Please design the body of the store for two spare steel bars under a wheeled workshop machine. The bars are 30 and 20 mm square, 245 mm long, and weigh 2.3 kg together. They lie side by side and come out to the left.

Datum: the machine's centre line (x), its front (y) and the flat underside of its steel tray (z), to which the store is joined. The tray is 280 wide and 68 above the floor; keep 25 clear of the floor. A castor sweeps to y 76, and air slots begin at y 174.

At the left end a door hinges on the store's rear face, y 168: two 2.5 mm rivets at x −132, 7 and 27 below the tray. Inside, a catch lug and a guide take the front 18 mm. The bars' right ends lie at x 110.5, between y 100 and 158, and a finger must reach them from below to push them out. We build 500 a year.

Two bars side by side need 50 mm, and lug and guide another 18 mm. A U-channel 90 mm wide outside, so 85 mm inside, leaves 17 mm for play. It is 37 mm deep: with a 2.5 mm floor that gives 34.5 mm under the tray for the 30 mm bar, and keeps 31 mm clear of the ground.

The tray closes the top, so the channel needs only two folds. It is laser cut from DC01 steel, which welds to the tray and takes the same coat. The length of 273 mm holds the 245 mm bars and stays inside the tray's width.

A square opening of 52 mm with 8 mm corners in the floor runs from x 78 to 130. It lies under and beyond the bars' right ends, so a finger can get behind either one. Two 2.7 mm holes in the rear wall take the hinge rivets.

The model, in build123d:

```python
"""Store channel. x counts from the machine's centre line, y from the store's front face, 78 behind the machine's front, and z up from the store's underside, 37 below the tray's."""

from build123d import *

TRAY_T = 2.5  # sheet thickness of tray and store
BEND_R = 1.5
SEAM = 0.6  # gap between the channel's left end and the door, before coating
STORE_Y, STORE_W, STORE_H, STORE_L = 78, 90, 37, 273
DOOR_X = -STORE_L / 2 - SEAM  # inner face of the door
HINGE_H = 20  # middle of hinge and catch above the store's underside
FINGER_SLOT = (52, 52, 8)
FINGER_SLOT_AT = (104, 129)
HINGE_T = 0.9  # leaf thickness
HINGE_K = 3.7  # knuckle diameter
HINGE_HOLE = 2.7  # rivet hole
HINGE_HX = [6.6, 6.6]  # each hole of a leaf: from the pin's axis
HINGE_HY = [-10, 10]  # each hole of a leaf: along the pin, from the middle
HINGE_OFFSET = HINGE_K / 2 - HINGE_T  # the leaves lie outside the door and the rear wall, the knuckle in the corner between them
HINGE_X = DOOR_X - TRAY_T + HINGE_OFFSET


def folded(plane, corners, t, r=BEND_R):
    """Section of bent sheet. The corners lie on its outer face and turn left."""
    outer = [Vector(c) for c in corners]
    normals = [Vector(0, 0, 1).cross(b - a).normalized() for a, b in zip(outer, outer[1:])]
    inner = [p + (m + n) * (t / (1 + m.dot(n))) for p, m, n in zip(outer, normals[:1] + normals, normals + normals[-1:])]
    with BuildSketch(plane) as section:
        Polygon(*outer, *inner[::-1], align=None)
        for points, radius in ((inner, r), (outer, r + t)):
            for p in points[1:-1]:
                fillet(section.vertices().sort_by_distance(p)[0], radius)
    return section.sketch


with BuildPart() as channel:
    extrude(folded(Plane.YZ, [(0, STORE_H), (0, 0), (STORE_W, 0), (STORE_W, STORE_H)], TRAY_T), amount=STORE_L / 2, both=True)
    with BuildSketch(Plane.XZ.offset(-STORE_W)):
        with Locations(*[(HINGE_X + x, HINGE_H + z) for x, z in zip(HINGE_HX, HINGE_HY)]):
            Circle(HINGE_HOLE / 2)
    extrude(amount=TRAY_T, mode=Mode.SUBTRACT)
    with BuildSketch():
        with Locations((FINGER_SLOT_AT[0], FINGER_SLOT_AT[1] - STORE_Y)):
            RectangleRounded(*FINGER_SLOT)
    extrude(amount=TRAY_T, mode=Mode.SUBTRACT)

result = channel.part
```
